This piece is the frame of a small steering servo, 20 x 40 mm in plan, between a lower cover at z = 3 and an upper cover at z = 18; z starts at the base, y at mid-length. It locates a 17 x 13 motor at y = -7.75 (5 mm boss, M1.6 screws at x = ±5.5, a 1.6 mm locating pip at y = -13.25, front face at z = 14.5) and its 3.5 mm pinion, which reaches z = 17.7. It also holds a gear pin at y = 0.05 (foot 5 x 1.6, flange seated at z = 16.2), a 2 x 9 dowel at y = -8.55 with its tip at z = 27.5, and a 6 mm bore bearing at y = 10.3, z = 18.1 to 20.6. Below that bearing sits a 9.5 x 11 potentiometer, ears at z = 10.5 (3.9 mm boss, 3 mm shaft up through the bearing, M1.6 screws at x = ±6.7); a board's top lies at z = 6, its motor pads at x = ±4.6, y = 3.6. The lead leaves at the +y end through a rubber grommet centred on z = 3, its 6.9 x 3.2 neck squeezed in a 6.6 x 2.8 notch shared with the lower cover. Four 2 mm screws pass at x = ±7.7, y = ±17.7. The first pin's foot takes 110 N sideways, the bearing 206 N, and the motor sheds 2.7 W. We need 20,000 a year.

The piece has to hold four axes in line and carry off motor heat, so I mill it from 6061 bar, from below and from above. Milling needs no draft, and the 17.1 mm motor bore leaves 1.45 mm of side wall.

A deck from z = 14.5 to 16.2 separates motor and gears. The first pin's foot gets a 5 mm hole through it: 110 / (5 x 1.6) = 14 MPa, where a 2 mm hole would see over 30. The dowel stands almost above the motor pinion, so a bridge rises to z = 20.6 over a 4 mm pinion room. The dowel stops on a shoulder at z = 18.5, 0.5 mm above that room.

The bearing boss is 5.99 mm, a hand push fit, with a 6.8 mm shoulder under the inner ring. Below the deck, stepped pockets give the potentiometer its seat and the board its ledges. A lip 0.8 mm high registers the upper cover.

The part in CadQuery (millimetres):

```python
"""Middle case."""

import math
import cadquery as cq

CASE_W = 20
CASE_L = 40
CORNER_R = 0.8
BOTTOM_H = 3
SPLIT_Z = 18  # joint of middle case and top cover
WALL = 1.3
ROOM_W, ROOM_L = CASE_W - 2 * WALL, CASE_L - 2 * WALL
SCREW_X, SCREW_Y = 7.7, 17.7
SCREWS = [(sx * SCREW_X, sy * SCREW_Y) for sx, sy in ((1, 1), (-1, -1), (-1, 1), (1, -1))]
SCREW_CLEAR = 2.2
SMALL_D = 1.6
SMALL_CLEAR = 1.8
MOTOR_PINION, WHEEL_1 = (0.3, 9, 0.4), (0.3, 43, -0.4)
PINION_2, WHEEL_3 = (0.4, 10, 0.4), (0.4, 33, -0.35)
PINION_3, WHEEL_4 = (0.5, 10, 0.4), (0.5, 31, -0.4)
LEAD_IN = 0.3
EDGE_BREAK = 0.1
PIN_HOLE = 2
PIN_PILOT = 1.5
SECOND_PIN_L = 9
PIN_TOP = 27.5
PIN_FOOT = (5, 1.6)
OUTPUT_Y = 10.3
CENTRE_Y = OUTPUT_Y - PINION_3[0] * (PINION_3[1] + WHEEL_4[1]) / 2
SECOND_Y = CENTRE_Y - PINION_2[0] * (PINION_2[1] + WHEEL_3[1]) / 2
MOTOR_Y = CENTRE_Y - MOTOR_PINION[0] * (MOTOR_PINION[1] + WHEEL_1[1]) / 2
DECK_Z, FLOOR_Z, BOSS_Z = 14.5, 16.2, 20.6  # underside and top of the gear deck, top of its two bosses
BEARING_BORE = 6
BEARING_W = 2.5
LOWER_Z = BOSS_Z - BEARING_W
JOURNAL_D = BEARING_BORE - 0.01
LIP_H, LIP_T, LIP_PLAY, LIP_CORNER = 0.8, 0.8, 0.06, 4.8  # spigot in the top cover
POCKET_R, POCKET_CORNER = 2.1, 4.7
SEAM = 0.2  # broken edge above the bottom cover
BRIDGE_D, WHEEL_1_ROOM, PINION_ROOM, PINION_ROOM_Z = 6.4, 13.6, 4, 18
BOSS_SHOULDER_D, POT_BORE, MOTOR_PILOT, POT_PILOT, PILOT_H = 6.8, 3.2, 5, 4, 1.2
REGISTER_Z, LEDGE_Z, POT_Z = 4, 6, 10.5  # ceilings of the three levels below the deck
BOARD_ROOM_Y, PARTS_ROOM_Y, LEDGE_W, NECK_W = 0, 1.4, 1, 6.6  # the board's ledge stays over 1 from the motor pads wherever the board lies
SPOT_FACE_D, SPOT_FACE = 4, 0.3  # seats of the motor screws
MOTOR_BORE, POT_POCKET, TAP_DEPTH, TAP_DRILL = 17.1, (10.2, 12), 3.3, 4
MOTOR_SCREW_X = 5.5
MOTOR_HOLES = [(MOTOR_SCREW_X, MOTOR_Y), (-MOTOR_SCREW_X, MOTOR_Y), (0, MOTOR_Y - MOTOR_SCREW_X)]  # two screws and the pip
POT_SCREW_X = 6.7
NOTCH = (6.6, 2.8)


def level(z):
    return cq.Workplane("XY", origin=(0, 0, z))


def pins(d, places, z0, z1):
    """Upright cylinders from z0 to z1."""
    return level(z0).pushPoints(places).circle(d / 2).extrude(z1 - z0)


def mouth(d, width, y, z, inward):
    """The cone that chamfers a hole whose mouth is at z; inward is 1 for a hole going up, -1 for one going down."""
    return cq.Workplane(obj=cq.Solid.makeCone(d / 2 + width, d / 2, width, cq.Vector(0, y, z), cq.Vector(0, 0, inward)))


def pocket_outline(width, y0, y1, cut, radius, both_ends=True):
    """A pocket whose corners are cut off to pass the case screws."""
    x = width / 2
    half = [*([(x - cut, y0), (x, y0 + cut)] if both_ends else [(x, y0)]), (x, y1 - cut), (x - cut, y1)]
    points = [*half, *((-u, v) for u, v in half[::-1])]
    return cq.Sketch().polygon([*points, points[0]]).vertices().fillet(radius).reset()


def lip_outline(inset):
    return pocket_outline(ROOM_W - 2 * inset, -ROOM_L / 2 + inset, ROOM_L / 2 - inset, LIP_CORNER - inset * (2 - math.sqrt(2)), POCKET_R)


def register_outline():
    return pocket_outline(ROOM_W, -ROOM_L / 2, ROOM_L / 2, POCKET_CORNER, POCKET_R)


def board_room_outline():
    return pocket_outline(ROOM_W, BOARD_ROOM_Y, ROOM_L / 2, POCKET_CORNER, POCKET_R, both_ends=False)


def parts_room_outline():
    return pocket_outline(ROOM_W, PARTS_ROOM_Y, ROOM_L / 2 - LEDGE_W, POCKET_CORNER + LEDGE_W / 2, POCKET_R, both_ends=False)


def deep_room_outline():
    """Motor bore and potentiometer pocket, joined by a neck under the centre pin."""
    return (
        cq.Sketch()
        .push([(0, OUTPUT_Y)])
        .rect(*POT_POCKET)
        .reset()
        .vertices()
        .fillet(POCKET_R)
        .reset()
        .push([(0, MOTOR_Y)])
        .circle(MOTOR_BORE / 2)
        .reset()
        .push([(0, (MOTOR_Y + OUTPUT_Y) / 2)])
        .rect(NECK_W, OUTPUT_Y - MOTOR_Y)
        .reset()
        .clean()
    )


case = (
    level(BOTTOM_H)
    .rect(CASE_W, CASE_L)
    .extrude(SPLIT_Z - BOTTOM_H)
    .edges("|Z")
    .fillet(CORNER_R)
    .faces("<Z")
    .edges()
    .chamfer(SEAM)
)
case = case.union(level(SPLIT_Z).placeSketch(lip_outline(LIP_PLAY)).extrude(LIP_H))
case = case.faces(">Z").edges().chamfer(LEAD_IN)
case = case.cut(level(FLOOR_Z).placeSketch(lip_outline(LIP_PLAY + LIP_T)).extrude(BOSS_Z - FLOOR_Z))

# boss for the lower bearing
boss = (
    pins(BOSS_SHOULDER_D, [(0, OUTPUT_Y)], FLOOR_Z, LOWER_Z)
    .union(pins(JOURNAL_D, [(0, OUTPUT_Y)], FLOOR_Z, BOSS_Z))
    .faces(">Z")
    .edges()
    .chamfer(LEAD_IN)
)
bridge = pins(BRIDGE_D, [(0, SECOND_Y)], FLOOR_Z, BOSS_Z).cut(pins(WHEEL_1_ROOM, [(0, CENTRE_Y)], FLOOR_Z, BOSS_Z))
case = case.union(boss).union(bridge)

for outline, ceiling in ((register_outline(), REGISTER_Z), (board_room_outline(), LEDGE_Z), (parts_room_outline(), POT_Z), (deep_room_outline(), DECK_Z)):
    case = case.cut(level(0).placeSketch(outline).extrude(ceiling))

# upper half of the grommet's notch
case = case.cut(cq.Workplane().box(NOTCH[0], 4 * WALL, NOTCH[1]).translate((0, CASE_L / 2, BOTTOM_H)))

for y, d in ((OUTPUT_Y, POT_PILOT), (MOTOR_Y, MOTOR_PILOT)):
    case = case.cut(pins(d, [(0, y)], DECK_Z, DECK_Z + PILOT_H)).cut(mouth(d, LEAD_IN, y, DECK_Z, 1))

# the pinion's room opens through the side of the bridge
case = case.cut(pins(PINION_ROOM, [(0, MOTOR_Y)], DECK_Z, PINION_ROOM_Z))

for d, places in ((POT_BORE, [(0, OUTPUT_Y)]), (PIN_PILOT, [(0, SECOND_Y)]), (SCREW_CLEAR, SCREWS), (SMALL_CLEAR, MOTOR_HOLES)):
    case = case.cut(pins(d, places, 0, BOSS_Z))
case = case.cut(pins(SPOT_FACE_D, MOTOR_HOLES[:2], FLOOR_Z - SPOT_FACE, FLOOR_Z))

# The centre pin's foot goes through the deck; the second pin stops on a shoulder, clear of the motor pinion.
for y, d, top, bottom in ((CENTRE_Y, PIN_FOOT[0], FLOOR_Z, DECK_Z), (SECOND_Y, PIN_HOLE, BOSS_Z, PIN_TOP - SECOND_PIN_L)):
    case = case.cut(pins(d, [(0, y)], bottom, top)).cut(mouth(d, EDGE_BREAK, y, top, -1))

# M1.6
for d, depth in ((SMALL_D, TAP_DEPTH), (1.25, TAP_DRILL)):
    case = case.cut(pins(d, [(POT_SCREW_X, OUTPUT_Y), (-POT_SCREW_X, OUTPUT_Y)], POT_Z, POT_Z + depth))

result = case
```
